An electrician pulls this cover off a relay module by hand to reach its two power terminals, then pushes it back over the cable lugs. The module's body, measured from the centre of its base, is 33.6×64.6 mm at z 20, where ledges at both ends carry the cover, and 33.4×64.4 mm at its top, z 31; each long side has, at mid-length, 10 mm wide, 2.6 mm high dents centred at z 21.7 and 25.7, with their floors at x ±16. M8 bolts at y ±19 end at z 42.4 bare or 47.9 over a lug, whose 28 mm palm leaves along y between z 33.5 and 39; control plugs of 4×7 mm go from above into 6.2×9.4 mm shrouds at x ±10.5, which end at z 42, a lamp at x 4.8 must stay visible, modules stand at 50 mm pitch, the cabinet air reaches 40 °C, and 15,000 covers are needed a year.

Clear polycarbonate, tinted brown, shows the lamp and is tough enough for snaps. The cover is injection moulded.

1. **Two heights.** The roof's underside is at z 44.4, 2 mm above bare bolts. Over a thick lug the barbs sit in the upper dents, 4 mm higher, which leaves 0.5 mm.
2. **Windows.** Those in the ends are about 29 mm wide at the lug, for the 28 mm palm. All six run out at the lower rim, so the core forms them without slides.
3. **Snaps.** Two 19 mm windows in each long wall free a tongue between them. Its barb springs 0.66 mm over 17 mm, a strain of 1.5 × 2.2 × 0.66 / 17² = 0.8 %. The barb's back slopes 55° to the pull, so a straight pull releases it.
4. **Ports.** Roof openings of about 10 × 8 mm admit the plugs, and steel through them forms the barbs' backs. This steel cuts into the wall, so the tongue strip is 2.2 mm thick against 1.6 mm in the main walls; 1.6 mm would leave 1.1 mm at the roof.

The part in CadQuery (millimetres):

```python
"""Cover."""

from math import radians, tan
import cadquery as cq

DRAFT = 0.6
MODULE_W = 34
TOWER_L = 65
SHOULDER = 20
COVER_TOP, COVER_WALL, SIDE_WINDOW, SIDE_WINDOW_Y = 46, 1.6, (19, 19, 2), 16.5  # a window's width, height and band
END_WINDOW = (29.5, 20.5, 1)  # wider, within a narrower band, which a 28 palm needs
TONGUE_W, TONGUE_T = 12, 2.2  # the thicker strip of each side wall, which carries a barb
BARB_Z = 22
BARB = 0.9
BARB_W = 7.5
PORT_X = 7.5
BARB_BACK = 55  # degrees to the pull: about 20 N takes the cover off


def drafted(w, l, z0, z1, r=0, taper=DRAFT):
    """A block of w x l at z0, which narrows toward z1."""
    less = 2 * abs(z1 - z0) * tan(radians(taper))
    start = cq.Sketch().rect(w, l)
    end = cq.Sketch().rect(w - less, l - less)
    if r:
        start = start.vertices().fillet(r).reset()
        end = end.vertices().fillet(r - less / 2).reset()
    return (
        cq.Workplane("XY", origin=(0, 0, z0))
        .placeSketch(start, end.moved(cq.Location(cq.Vector(0, 0, z1 - z0))))
        .loft(ruled=True)
    )


def cover_port():
    """The way in for a control lead; the same steel forms the barb's back."""
    x = MODULE_W / 2
    return (
        drafted(x - PORT_X, BARB_W, BARB_Z + 0.4, COVER_TOP, taper=-DRAFT)
        .translate(((x + PORT_X) / 2, 0, 0))
        .mirror("YZ", union=True)
    )


def cover_windows(banded, depth):
    """The six cable windows, with or without their bands, as far as depth into the wall."""
    windows = cq.Workplane("XY")
    for plane, (width, height, band), places in (
        ("XZ", END_WINDOW, (0,)),
        ("YZ", SIDE_WINDOW, (-SIDE_WINDOW_Y, SIDE_WINDOW_Y)),
    ):
        band = band if banded else 0
        top = SHOULDER + height + band
        bottom_half = width / 2 + band
        top_half = bottom_half - (height + band) / tan(radians(89))
        for place in places:
            profile = (
                cq.Sketch()
                .polygon([
                    (place - bottom_half, SHOULDER),
                    (place + bottom_half, SHOULDER),
                    (place + top_half, top),
                    (place - top_half, top),
                    (place - bottom_half, SHOULDER),
                ])
                .vertices(">Y")
                .fillet(1 + band)
                .reset()
            )
            windows = windows.union(cq.Workplane(plane).placeSketch(profile).extrude(TOWER_L, both=True))
    return windows.intersect(drafted(MODULE_W + 2 * depth, TOWER_L + 2 * depth, SHOULDER, COVER_TOP))


def cover_room():
    """The inside of the cover, its windows, and the thinner band round each."""
    return (
        drafted(MODULE_W, TOWER_L, SHOULDER, COVER_TOP - COVER_WALL, r=0.5)
        .union(cover_windows(True, 0.5))
        .union(cover_windows(False, COVER_WALL + 1))
    )


x = MODULE_W / 2

# barbs with a 25 degree lead-in and a sloped back
barbs = (
    cq.Workplane("XZ")
    .polyline([
        (x, BARB_Z - 1.9),
        (x + 0.5, BARB_Z + 0.4 + (BARB + 0.5) / tan(radians(BARB_BACK))),
        (x - BARB, BARB_Z + 0.4),
        (x - BARB, BARB_Z),
    ])
    .close()
    .extrude(BARB_W / 2, both=True)
    .mirror("YZ", union=True)
)

result = (
    drafted(MODULE_W + 2 * COVER_WALL, TOWER_L + 2 * COVER_WALL, SHOULDER, COVER_TOP, r=1.5)
    .faces(">Z")
    .edges()
    .fillet(0.8)
    .union(drafted(MODULE_W + 2 * TONGUE_T, TONGUE_W, SHOULDER, COVER_TOP, r=0.5))
    .cut(cover_room())
    .cut(cover_port())
    .union(barbs)
)
```
